A stiff plate is wanted to join a sander's soft 123 mm pad to the bearing that drives it, passing on a press of up to 50 N with the pad flat on the work. The datum is the underside of the bearing's carrier, on the bearing's axis. The carrier is 34 mm across, with four M4 threads on a 38 mm circle, in lobes 9 mm across, and a 27.98 mm bore, in which the bearing's outer ring ends 2 mm up and needs support from below; a screw head 8 mm across hangs in the middle to 2.3 mm below the datum. Eight 10 mm dust holes lie on a 65 mm circle, the first 22.5° from a screw. A fixed friction ring of 50 mm radius, centred 1 mm off the axis, rubs on the top with about 15 N. Foam is bonded to the underside and edge. Yearly quantity: 100,000.

The friction ring decides the top: it must be flat and smooth out to 50 + 1 = 51 mm, so the plate is 103 mm across and has no ribs there. Glass-filled nylon, PA6-GF30, is stiff enough without them and is injection moulded in two halves.

Thickness is 2.5 mm. Spread over the pad, 50 N acts at a mean radius of 41 mm, 24 mm outside the carrier's edge. That is 1,200 N mm over 107 mm of circumference, or about 11 MPa.

A 2 mm high collar, 27.8 mm across at its foot, centres the plate in the carrier's bore and bears on the bearing's outer ring, so the press goes straight into the bearing and not through the screws.

The 20 mm middle hole clears the screw head. Four 4.5 mm holes take the M4 screws, and the eight dust holes are moulded in.

The part in CadQuery (millimetres):

```python
"""Pad plate. Its underside is at z = 0; the carrier's underside, the datum, lies on its top at z = 2.5.
PAD_BEARING_Z, PLATE_Z and PAD_TOP are heights above the work."""

import cadquery as cq

B6001 = (12, 28, 8, 17.1)
PAD_BEARING_Z = 14.5
PAD_SCREW_R = 19
DISC_T = 1.2
HOOK_T = 1
CUSHION_H = 7.8
PLATE_D = 103
PLATE_T = 2.5
PLATE_BEVEL = 0.05
PLATE_Z = DISC_T + HOOK_T + CUSHION_H
PAD_TOP = PLATE_Z + PLATE_T
DUST_HOLE = 10
DUST_HOLE_R = 32.5
CENTRE_HOLE = 20


def pad_holes(screw_d, depth):
    dust = (
        cq.Workplane("XY")
        .polarArray(DUST_HOLE_R, 22.5, 360, 8)
        .circle(DUST_HOLE / 2)
        .extrude(depth)
    )
    screws = (
        cq.Workplane("XY")
        .polarArray(PAD_SCREW_R, 0, 360, 4)
        .circle(screw_d / 2)
        .extrude(depth)
    )
    return dust.add(screws).combine()


boss_top = PLATE_T + PAD_BEARING_Z - PAD_TOP

plate = (
    cq.Workplane("XZ")
    .polyline([
        (CENTRE_HOLE / 2, 0),
        (PLATE_D / 2, 0),
        (PLATE_D / 2 - PLATE_BEVEL, PLATE_T),
        # centres in the carrier and bears on the outer ring
        (B6001[1] / 2 - 0.1, PLATE_T),
        (B6001[1] / 2 - 0.2, boss_top),
        (11.5, boss_top),
        (11.3, PLATE_T),
        (CENTRE_HOLE / 2, PLATE_T),
    ])
    .close()
    .revolve(360, (0, 0, 0), (0, 1, 0))
    .cut(pad_holes(4.5, PLATE_T))
)

result = plate
```
